- Upright chimney tube of a wood-fired smoker; it makes the draught that pulls air through the fire.
- It stands on a horizontal steel elbow tube, 130 mm outside with a 4.5 mm wall, whose axis is 1,128 mm above the ground. The elbow's end is cut at 45°.
- A flat 134 mm disc closes the top as a damper. Its brackets are welded to the chimney's side, and its fittings stand 46 mm above the mouth.
- Draught wanted from the upright alone: at least 2 Pa with smoke at 135 °C and air at 20 °C.
- The complete smoker passes under a 2.2 m door.
- Rain outside, condensate and soot inside.
- Yearly need: 300.

Draught comes from height. Smoke at 135 °C is about 0.34 kg/m³ lighter than the air outside, so 2 Pa needs 0.6 m. I take 744 mm from the elbow's axis to the mouth, which gives 0.34 x 9.81 x 0.744 = 2.5 Pa. The mouth is then 1,872 mm above the ground and the damper's fittings reach 1,918 mm, well under the door.

The tube is the elbow's own stock size, 130 x 4.5 mm in S235, so the two mitres meet edge to edge with no step to catch condensate. The wall also gives the damper's brackets something solid to be welded to.

It is a sawing job: one 45° cut at the foot and one square cut at the top, where the flat disc has to lie. The long side measures 809 mm, the short side 679. Black heat-resistant paint covers it after welding.

The model, in CadQuery:

```python
"""Stack, upright; z = 0 is at the elbow's axis, 1,128 mm above the ground."""

from math import radians, tan
import cadquery as cq

STACK_D, STACK_WALL = 130, 4.5
STACK_Z = 1128
STACK_TOP = 1872

length = STACK_TOP - STACK_Z
start = -45

# tube, with spare length below z = 0 for the mitre
stock = (
    cq.Workplane("XY", origin=(0, 0, -STACK_D))
    .circle(STACK_D / 2)
    .circle(STACK_D / 2 - STACK_WALL)
    .extrude(length + STACK_D)
)

# everything below the mitre plane through the origin
reach = 2 * STACK_D
rise = reach * tan(radians(start))
below_mitre = (
    cq.Workplane("XZ")
    .polyline([(-reach, -rise), (reach, rise), (reach, -2 * reach), (-reach, -2 * reach)])
    .close()
    .extrude(STACK_D, both=True)
)

result = stock.cut(below_mitre)
```
